Six of these pillars hold the battery plate of a racing quadcopter 25 mm above its main plate, which makes 12,000 a year. Taking the pillar's lower face as datum, an M3 screw enters from below and reaches 6 mm in. From above, at 25 mm, another reaches 5 to 6.5 mm in, depending on position. At the tail, propeller tips pass 4.1 mm from the pillar's axis. The battery and a camera further forward press on the six with 14.2 N at most in a full climb, and crashes add knocks from the side. Every gram counts, and the customer wants its purple to show here.

A load of 14.2 N is trivial for any metal pillar, so mass, thread and colour decide. Aluminium 6061 weighs about 1 g here where steel would weigh nearly 3 g, and it takes a purple anodised finish. The pillar is turned from drawn bar and tapped at both ends.

A diameter of 5 mm leaves 1 mm of wall outside the M3 thread and 1.6 mm to the propeller tips. At 4 mm the wall would halve.

Each thread is 7.5 mm deep, so the longest screw, at 6.5 mm, clamps before it bottoms. The core drill goes to 9 mm to give the tap room. About 6 mm of solid bar remains between the two bores. Small 0.2 mm chamfers break the outer edges and the mouths of the threads.

The model, in FreeCAD:

```python
"""Standoff."""

from math import radians, tan

import FreeCAD as App
import Part
from FreeCAD import Vector

STANDOFF_L = 25
M3 = 3
M3_CORE = 2.5
PILLAR_D, PILLAR_CHAMFER = 5, 0.2
THREAD_DEPTH, DRILL_DEPTH, DRILL_POINT = 7.5, 9, 140
length = STANDOFF_L

point = M3_CORE / 2 / tan(radians(DRILL_POINT / 2))
pillar = Part.makeCylinder(PILLAR_D / 2, length)
pillar = pillar.makeChamfer(PILLAR_CHAMFER, [e for e in pillar.Edges if isinstance(e.Curve, Part.Circle)])

profile = [(0, 0), (M3 / 2 + PILLAR_CHAMFER, 0), (M3 / 2, PILLAR_CHAMFER), (M3 / 2, THREAD_DEPTH), (M3_CORE / 2, THREAD_DEPTH),
           (M3_CORE / 2, DRILL_DEPTH), (0, DRILL_DEPTH + point), (0, 0)]
section = Part.Face(Part.makePolygon([Vector(x, 0, z) for x, z in profile]))
bore = section.revolve(Vector(0, 0, 0), Vector(0, 0, 1), 360)
pillar = pillar.cut(bore)
pillar = pillar.cut(bore.mirror(Vector(0, 0, length / 2), Vector(0, 0, 1)))

result = pillar
Part.show(result)
```
